A push handle stands on the sheet-steel roof of an indoor robot, and this piece joins its three uprights to the roof. Two hollow legs of 1.5 mm steel, each 40 mm wide and 30 deep, end 187 mm either side of the middle; a 30 mm square tube stands at the middle and brings leads down, through a push-in grommet for an 18 mm hole, to a 22 mm hole in the roof. The roof has M5 nuts 45 and 120 mm either side, on the same line. Side plates brace the legs against tipping, so 5 kg of handle and a 30 N push remain; the closed legs must be vented, disinfectant may run over the roof, and 500 are needed yearly.

A single bar under all three uprights holds them in line and closes their ends, so the handle comes to the roof as one welded piece. I cut it by laser from S235: 374 x 30 x 4 mm, the handle's full width and depth. Mild steel welds to the legs' sheet, and the bar is coated together with the handle.

The four M5 screws go through 5.5 mm holes in the open stretches between post and legs. The inner pair stands 30 mm clear of the post's side and the outer pair 27 mm from the legs, so a key reaches them from above.

An 18 mm hole at the middle, under the post's bore, takes the grommet. A 5.5 mm hole under the middle of each leg vents it for welding and coating; the roof and the sealant close it afterwards. The underside stays flat, so it can be bedded on sealant and no liquid creeps under it to the screws. Its edges are brushed.

The model, in build123d:

```python
"""Handle foot. A bar under both legs and the post, bedded on sealant."""

from build123d import *

SIDES = (1, -1)  # left, right
PLATE = 4
CLEAR = {3: 3.4, 4: 4.5, 5: 5.5, 6: 6.6, 8: 9}  # clearance holes
GROMMET_HOLE = 18
PLINTH_W = 187
HANDLE_Y = 248
HANDLE_D = 30
HANDLE_W = 40
HANDLE_SCREWS = [(x, HANDLE_Y) for x in (-120, -45, 45, 120)]


def pane(width, height, radius, thick):
    with BuildPart() as flat:
        with BuildSketch():
            RectangleRounded(width, height, radius)
        extrude(amount=thick)
    return flat.part


with BuildPart() as foot:
    add(pane(2 * PLINTH_W, HANDLE_D, 1, PLATE))
    with Locations(*[(x, 0) for x, _ in HANDLE_SCREWS], *[(s * (PLINTH_W - HANDLE_W / 2), 0) for s in SIDES]):  # screws, and a vent under each leg
        Hole(CLEAR[5] / 2)
    Hole(GROMMET_HOLE / 2)

result = foot.part
```
